Two pairs of knives in an invoice machine trim the margins off paper forms, and the strips fall into a bin that a clerk empties by hand through a rear door. Take the door's inner face, at floor level and mid-width, as datum. A fixed stop lies 142 mm in, 8 mm above the floor. Frame flanges on the floor leave 254 mm between them, centred, and 110 mm of height is free. The floor plate has an opening 100 mm deep and 220 mm wide, centred 71 mm in. Strips 13 mm wide and 140 mm long come down between 107 and 121 mm to each side of the middle, ten from each five-ply form. The bin carries only paper, in dry office air. Yearly need: 300.

Room and falling strips fix most of this bin. It is 250 mm wide, so its walls stand outside both streams of paper, with 2 mm to spare at each flange. At 140 mm deep it has 1 mm of play against the door and 1 mm against the stop, and needs no fastening.

The load is only paper, so 1 mm 5052 aluminium is enough and keeps it light in the hand. It is one laser-cut blank with four walls bent up 78 mm. The corners stay open by a narrow gap, which needs no welding and holds back 13 mm strips. The clerk's fingers meet cut edges at the rim and in the hand slots, and plain walls would end in eight sharp, square top corners. So those corners are rounded to 3 mm, and all edges are deburred.

A 70 × 20 mm hand slot goes through both the front and the rear wall, so the bin can go back either way round. To the rim it holds 248 × 138 × 77 mm, or 2.6 litres. But strips can slip out through the slots, which begin 45 mm above the bin's floor, and up to there it holds only 1.5 litres. A five-ply form leaves 1.8 ml of solid paper; if loose strips take ten times that, about 85 forms fill it to the slots, when it should be emptied, and 145 to the rim.

The part in CadQuery (millimetres):

```python
"""Waste bin. Takes the trimmed margins, and draws out through the rear door; it goes in either way round.

x runs inward from the door's inner face, y across the machine with the middle at 221, z up with the floor at 12.
"""

import cadquery as cq

FRAME_T = 2
THIN_T = 1
FOOT_H = 10
FLOOR = FOOT_H + FRAME_T
MID = 221
BIN_HALF, BIN_REAR, BIN_FRONT, BIN_TOP = 125, 1, 141, 90

t, bend = THIN_T, 2 * THIN_T


def trough(plane, width, length):
    """A floor with two upturned walls, width over the walls; its bends run along the plane's normal."""
    half, height, inner = width / 2, BIN_TOP - FLOOR, bend - t
    return (
        cq.Workplane(plane, origin=((BIN_REAR + BIN_FRONT) / 2, MID, FLOOR))
        .moveTo(-half, height)
        .lineTo(-half, bend)
        .tangentArcPoint((bend, -bend))
        .lineTo(half - bend, 0)
        .tangentArcPoint((bend, bend))
        .lineTo(half, height)
        .lineTo(half - t, height)
        .lineTo(half - t, bend)
        .tangentArcPoint((-inner, -inner))
        .lineTo(-half + bend, t)
        .tangentArcPoint((-inner, inner))
        .lineTo(-half + t, height)
        .close()
        .extrude(length / 2, both=True)
    )


depth = BIN_FRONT - BIN_REAR
box = trough("YZ", 2 * BIN_HALF, depth - 2 * bend).union(trough("XZ", depth, 2 * BIN_HALF - 2 * bend))
box = box.cut(cq.Workplane("YZ", origin=(0, MID, BIN_TOP - 22)).slot2D(70, 20).extrude(BIN_FRONT))
# the walls' top corners; all edges are deburred, for the clerk's fingers
box = box.faces(">Z").edges().filter(lambda e: e.Length() < bend).fillet(3)

result = box
```
